This is the hub between a robot's axle and its solid polyurethane tyre. The tyre is 165 x 40 mm with a bore of 122 mm, and is made to be stretched on a 125 mm rim. The axle ends in a flange 56 mm across and 6 mm thick, with four M5 threads on a 42 mm circle and a centring spigot of 23.96 mm that stands 6 mm proud. The flange's outer face lies 16 mm inboard of the tyre's mid-plane. The wheel carries up to 275 N and passes 12 N m at the motor's peak, indoors on stone floors. We need 80 a year.

Everything that matters here is round and has to run true, so the hub is turned from 6061-T6, with its four screw holes drilled afterwards.

The rim is 125 mm across, 40 mm wide and 5 mm thick, under the tyre's full width. An 8 mm web joins it to the axle. Because the flange face lies inboard of the tyre's middle, the web does too: a 4 mm pocket on the inner side takes in part of the flange, and a 28 mm pocket on the outer side leaves the screws easy to reach. Pocketed like this the hub weighs about 0.42 kg.

A 24 mm bore centres it on the spigot, so the 5.5 mm screw holes only have to clamp. At 21 mm radius, 12 N m is 570 N over four M5 screws, which friction under the web carries. The rims' edges have 0.5 mm chamfers, so the tyre isn't cut as it is stretched on.

The model, in OpenSCAD:

```openscad
// Wheel hub. Its z axis is the axle and points outboard; the rim's inboard face lies on z = 0, and the tyre's mid-plane on z = 20.

$fn = 192;

CLEAR_5 = 5.5;  // ISO 273 clearance hole
LEAD_IN = 0.5;
WHEEL_W = 40;
WHEEL_X = 220;
RIM_D = 125;
RIM_T = 5;
WEB_T = 8;
CARRIER_X = [160, 196];
AXLE_FLANGE_T = 6;
AXLE_SPIGOT_D = 24;
HUB_PCD = 42;

RIM_X = WHEEL_X - WHEEL_W / 2;
AXLE_FLANGE_X = CARRIER_X[1] + 2;
WEB_X = AXLE_FLANGE_X + AXLE_FLANGE_T;

web = WEB_X - RIM_X;
pocket = RIM_D - 2 * RIM_T;
eps = 0.1;

// Four places on a pitch circle, at 45 degrees.
module round_about(pcd) {
    for (k = [0:3])
        rotate([0, 0, 45 + 90 * k])
            translate([pcd / 2, 0, 0])
                children();
}

// Half section of the rim and its web, with the lead-in chamfers.
module profile() {
    rim_r = RIM_D / 2;
    pocket_r = pocket / 2;
    bore_r = AXLE_SPIGOT_D / 2;
    polygon([
        [bore_r + LEAD_IN, web],
        [pocket_r, web],
        [pocket_r, LEAD_IN],
        [pocket_r + LEAD_IN, 0],
        [rim_r - LEAD_IN, 0],
        [rim_r, LEAD_IN],
        [rim_r, WHEEL_W - LEAD_IN],
        [rim_r - LEAD_IN, WHEEL_W],
        [pocket_r + LEAD_IN, WHEEL_W],
        [pocket_r, WHEEL_W - LEAD_IN],
        [pocket_r, web + WEB_T],
        [bore_r, web + WEB_T],
        [bore_r, web + LEAD_IN]
    ]);
}

module hub() {
    difference() {
        rotate_extrude() profile();
        translate([0, 0, web - eps])
            round_about(HUB_PCD)
                cylinder(d = CLEAR_5, h = WEB_T + 2 * eps);
    }
}

hub();
```
